- Carries the handle head of a truck's tiller on top of its post.
- Datum: the post's centre. The post is a steel box section, 50 wide and 60 deep, welded on below.
- The head above is 108 wide and 50 deep. Its lower corners, left and right, are rounded by 4, so it rests on the plate only out to 50 mm from centre. It has two M5 threads in its underside, 46 mm left and right of centre, and is screwed on from below.
- One cable in a 14 mm rubber liner passes through, 8 mm behind centre.
- Worst load: 400 N down on one grip, 180 mm out from centre.
- Hands pass close by. Nothing may stand up under the head.
- 300 a year.

The head is wider than the post, so the plate has to reach out past it to the screws. The load tips the head over the near end of its flat underside, 50 mm out. That pulls the far screw, 96 mm away, with 400 × 130 / 96 = 0.54 kN.

There the plate is pressed down with 0.94 kN, 25 mm outside the post's wall, which bends it by 23.5 N m. Across 60 mm of 4.76 mm plate this gives about 104 N/mm², less than half of what S235 takes. Mild steel also welds straight to the post.

The plate is 60 mm deep over the post and tapers to 30 at its ends, which keeps corners away from hands. The screws are countersunk from below; their heads need 2.9 mm of the thickness, so they finish flush. A laser cuts the outline and the cable hole, and tumbling breaks the edges.

The model, in build123d:

```python
"""Post plate."""

from functools import cache
from build123d import *

T5 = 4.76
SIDES = (-1, 1)
CLEAR = {3: 3.4, 4: 4.5, 5: 5.5, 6: 6.6, 8: 9, 10: 11}
POST_W = 50
POST_DEPTH = 60
HEAD_HALF = 54
HEAD_SCREW_X = 46
WAYS = {"+z": ((1, 0, 0), (0, 0, 1)), "-z": ((1, 0, 0), (0, 0, -1)), "+x": ((0, 1, 0), (1, 0, 0)),
        "-x": ((0, -1, 0), (-1, 0, 0)), "-y": ((1, 0, 0), (0, -1, 0)), "+y": ((-1, 0, 0), (0, 1, 0))}


def at(x=0, y=0, z=0, way="+z", turn=0):
    """A place whose own z points along way, turned about it."""
    return Location(Plane((x, y, z), *WAYS[way])) * Rot(0, 0, turn)


def both_sides(half):
    """A closed outline from its right half."""
    return half + [(-x, *rest) for x, *rest in reversed(half)]


def rounded(corners):
    """A polygon of corners (x, y) or (x, y, radius)."""
    with BuildSketch() as shape:
        with BuildLine():
            Polyline([c[:2] for c in corners], close=True)
        make_face()
        for x, y, *radius in corners:
            if radius and radius[0]:
                fillet(shape.vertices().sort_by_distance((x, y, 0))[0], radius[0])
    face = shape.face()
    return face if face.normal_at().Z > 0 else -face


def turned(profile):
    """A solid of revolution about z, from its corners (diameter, z) or (diameter, z, chamfer)."""
    with BuildPart() as solid:
        with BuildSketch(Plane.XZ) as section:
            with BuildLine():
                Polyline([(c[0] / 2, c[1]) for c in profile], close=True)
            make_face()
            for d, z, *edge in profile:
                if edge:
                    chamfer(section.vertices().sort_by_distance((d / 2, z, 0))[0], edge[0])
        revolve(axis=Axis.Z)
    return solid.part


@cache
def sunk(d, depth):
    """The room of a countersunk clearance hole, from z = 0 down."""
    return turned([(0, 0), (2.24 * d, 0), (CLEAR[d], (CLEAR[d] - 2.24 * d) / 2), (CLEAR[d], -depth), (0, -depth)])


def flat_plate(outline, thickness, holes=()):
    """A plate on z = 0 with through holes (x, y, diameter)."""
    with BuildPart() as plate:
        extrude(outline, thickness)
        for x, y, d in holes:
            with Locations((x, y, thickness)):
                Hole(d / 2)
    return plate.part


with BuildPart() as plate:
    add(flat_plate(rounded(both_sides([(POST_W / 2 + 2, -POST_DEPTH / 2, 4), (HEAD_HALF, -15, 5), (HEAD_HALF, 15, 5), (POST_W / 2 + 2, POST_DEPTH / 2, 4)])), T5, [(0, 8, 14)]))
    with Locations(*[at(s * HEAD_SCREW_X, 0, 0, "-z") for s in SIDES]):
        add(sunk(5, T5), mode=Mode.SUBTRACT)

result = plate.part
```
